Behind the window of a vacuum coater hangs a flap that keeps the glass clean. A hand knob outside turns it through a 6 mm shaft. I need the housing that leads this shaft, under vacuum, from the knob's flange into the window's passage.

All distances run sideways from the window's axis; the shaft lies 22 mm above that axis. The window's passage is a tube, Ø108 outside and Ø103 inside, with a Ø12.1 hole for your part. The flap's edge turns at 43. The flange has a socket Ø12.1, 4 deep, whose bottom is at 108.5. Both joints are welded.

The knob's drive is carried by this part alone, and the knob ends at 187. Assume that somebody pushes on its end with 50 N. The shaft must turn without touching.

Pressure inside is 1.3e-6 mbar, and the chamber is baked at 120 °C. We need 40 a year.

A straight round tube is enough here, since the shaft runs straight between two round holes. It is 12 mm outside to fit both of them.

The push on the knob sets the wall. From the knob's end to the weld on the window's passage is 187 - 49 = 138 mm, so 50 N bends the tube with 6.9 N m. With a 1.5 mm wall the section is π (12⁴ - 9⁴) / (32 x 12) = 116 mm³, and the stress 59 MPa, which 304 takes easily. The 9 mm bore still leaves 1.5 mm all round the shaft.

The tube starts at the socket's bottom, 108.5 mm from the window's axis, and ends at 44.5. That reaches into the passage's wall for the weld, yet stops 1.5 mm short of the flap's edge. Its length is therefore 64 mm.

Stock 304 tube, sawn square, needs no other machining. It is electropolished, as its bore belongs to the vacuum.

CAD program (OpenSCAD, mm):

```openscad
// Flap tube. z = 0 is its end in the window's passage, 44.5 from the window's axis; z runs outward to the flange.

$fn = 96;

CF16_THICK = 7.5;
SOCKET = 4;
FLAP_FACE = 112;
FLAP_TUBE = 12;
FLAP_W = 86;

d = FLAP_TUBE;
clear = FLAP_TUBE - 3;
length = FLAP_FACE - CF16_THICK + SOCKET - FLAP_W / 2 - 1.5;
eps = 0.01;

difference() {
    cylinder(d = d, h = length);
    translate([0, 0, -eps])
        cylinder(d = clear, h = length + 2 * eps);
}
```
